- Turns a solenoid plunger's stroke into the swing of a switch shaft. 3,000 a year.
- Datum at mid-stroke: x along the shaft from its middle, heights above its axis. The shaft is 5 mm square steel; 30 degrees of swing go with 8 mm of stroke.
- Plunger: 14 thick, across the shaft at x = -5.5, height 13. Its groove is 5.2 wide, down to a core of 5. It pulls with up to 270 N, over the last millimetre.
- Two toggle-spring guides, 1.5 thick, push inward on 3 mm pins at x = -27, 14 before and behind the axis, 190 N each.
- Two damper rods of 2.5 push from both sides at x = -27, height 12.3, up to 450 N.
- Two microswitch levers are worked at x = 21.8, height 18.8.
- Frame plates at x = -22 to -19.5 and 8.5 to 11 straddle the shaft with 12 mm notches.
- Bearings of 10.2 and the next parts on the shaft begin near x = 34 and at 36.2, on both sides.

Five jobs at fixed angles to each other are best held by one piece. It is glass-filled nylon, moulded over the square shaft, so no key can work loose.

A 10 mm journal runs 36.2 mm to each side, through the frame's notches and into the bearings. Between the frame plates stands a fork with a 5 mm stud on each prong, 15.5 mm from the axis: 4 mm / sin 15 degrees. If half of 270 N sat at a stud's very tip, 4.5 mm out, it would see 50 MPa, which the material bears.

Outside the frame, two arms are slit 2 mm wide for the guides. A tapered clevis stands on them, with a third pin at 12.5 mm for the damper rods. At the other end a paddle with a round 4 mm head works both microswitches.

The pin holes are drilled afterwards to 2.95 mm, in a jig that takes the shaft's square, so the pins sit tight and at the right angle.

The part in CadQuery (millimetres):

```python
"""Rocker."""

from math import radians, sin, tan
import cadquery as cq

POLES, PITCH = 4, 17.8
POLE_X = [(k - (POLES - 1) / 2) * PITCH for k in range(POLES)]
DRAFT = 0.5
PLAY = 0.3
BLOCK_X = 71
SWING = 30
SHAFT_SQUARE = 5
SHAFT_L = 208
JOURNAL = 10
CARRIER_ENDS = (-9.7, 8.1)
ARM_X = -27
ARM_R = 14
ARM_CHEEK = 3
ARM_SLIT = 2
ARM_H = 7
ARM_HOLE = 2.95
ARM_W = 2 * ARM_CHEEK + ARM_SLIT + PLAY
PADDLE_X, PADDLE_W, PADDLE_R, PADDLE_HEAD = 21.8, 12, 19.5, 4
FORK_GAP, FORK_PRONG, FORK_STUD, FORK_ROOT = 14.6, 4.5, 5, 9
CLEVIS_R, CLEVIS_SLIT, CLEVIS_ROOT = 12.5, 3.6, 13  # the arm between the dampers
STROKE = 8
PLUNGER_X = -5.5
GROOVE_D = 5
FORK_R = STROKE / 2 / sin(radians(SWING / 2))
SIDES = (-1, 1)


def lean(height, draft=DRAFT):
    """How far a drafted wall draws in over its height."""
    return height * tan(radians(draft))


def toggle_arms():
    """Two slit arms, drafted from the shaft out to their rounded tips."""
    slit = (
        cq.Workplane("ZX", origin=(ARM_X, -(ARM_R + ARM_H), 0))
        .rect(2 * ARM_H, ARM_SLIT)
        .extrude(ARM_R + ARM_H - SHAFT_SQUARE / 2, taper=DRAFT)
    )
    arm = (
        cq.Workplane("XZ", origin=(ARM_X, 0, 0))
        .rect(ARM_W, ARM_H)
        .extrude(ARM_R + ARM_H / 2, taper=DRAFT)
        .faces("<Y").edges("|X").fillet(2.5)
        .cut(slit)
    )
    return arm.union(arm.mirror("XZ"))


def damper_clevis():
    """Two tapered cheeks that stand on the toggle arms; the dampers' rods enter between them."""
    height = CLEVIS_R + ARM_H
    slit = (
        cq.Workplane("ZX", origin=(ARM_X, -CLEVIS_ROOT, CLEVIS_R))
        .rect(2 * CLEVIS_R, CLEVIS_SLIT + 2 * lean(CLEVIS_ROOT))
        .extrude(CLEVIS_ROOT, taper=DRAFT)
    )
    cheeks = (
        cq.Workplane("XZ", origin=(ARM_X, 0, height / 2))
        .rect(ARM_W, height)
        .extrude(CLEVIS_ROOT, taper=DRAFT)
        .cut(slit)
    )
    outline = (
        cq.Workplane("YZ", origin=(ARM_X, 0, 0))
        .moveTo(-CLEVIS_ROOT / 2, SHAFT_SQUARE / 2)
        .lineTo(CLEVIS_ROOT / 2, SHAFT_SQUARE / 2)
        .lineTo(ARM_H / 2, CLEVIS_R)
        .threePointArc((0, CLEVIS_R + ARM_H / 2), (-ARM_H / 2, CLEVIS_R))
        .close()
        .extrude(ARM_W, both=True)
    )
    return cheeks.union(cheeks.mirror("XZ")).intersect(outline)


def rocker_moulding():
    """Moulded over the shaft, drawn at mid-stroke: fork for the plunger, paddle for the microswitches, two toggle arms, clevis for the dampers."""
    half = BLOCK_X - POLE_X[-1] - CARRIER_ENDS[1]
    rocker = (
        toggle_arms()
        .union(damper_clevis())
        .union(cq.Workplane("YZ").circle(JOURNAL / 2).extrude(half, both=True))
    )
    for side in SIDES:
        prong = (
            cq.Workplane("YZ", origin=(PLUNGER_X + side * FORK_GAP / 2, 0, 0))
            .polyline([
                (-FORK_ROOT / 2, 0),
                (FORK_ROOT / 2, 0),
                (FORK_ROOT / 2, JOURNAL / 2),
                (FORK_STUD / 2, FORK_R),
                (-FORK_STUD / 2, FORK_R),
                (-FORK_ROOT / 2, JOURNAL / 2),
            ])
            .close()
            .extrude(side * FORK_PRONG)
        )
        stud_start = GROOVE_D / 2 + PLAY
        stud = (
            cq.Workplane("YZ", origin=(PLUNGER_X + side * stud_start, 0, FORK_R))
            .circle(FORK_STUD / 2)
            .extrude(side * (FORK_GAP / 2 + FORK_PRONG - stud_start))
        )
        rocker = rocker.union(prong).union(stud)
    paddle = (
        cq.Workplane("XY", origin=(PADDLE_X, 0, 0))
        .box(PADDLE_W, PADDLE_HEAD - 1.5, PADDLE_R, centered=(True, True, False))
    )
    head = (
        cq.Workplane("YZ", origin=(PADDLE_X, 0, PADDLE_R))
        .circle(PADDLE_HEAD / 2)
        .extrude(PADDLE_W / 2, both=True)
    )
    shaft = cq.Workplane("XY").box(SHAFT_L, SHAFT_SQUARE, SHAFT_SQUARE)
    return rocker.union(paddle).union(head).cut(shaft)


ARM_HOLES = [(-ARM_R, 0), (ARM_R, 0), (0, CLEVIS_R)]

holes = (
    cq.Workplane("YZ", origin=(ARM_X, 0, 0))
    .pushPoints(ARM_HOLES)
    .circle(ARM_HOLE / 2)
    .extrude(ARM_W, both=True)
)

result = rocker_moulding().cut(holes)
```
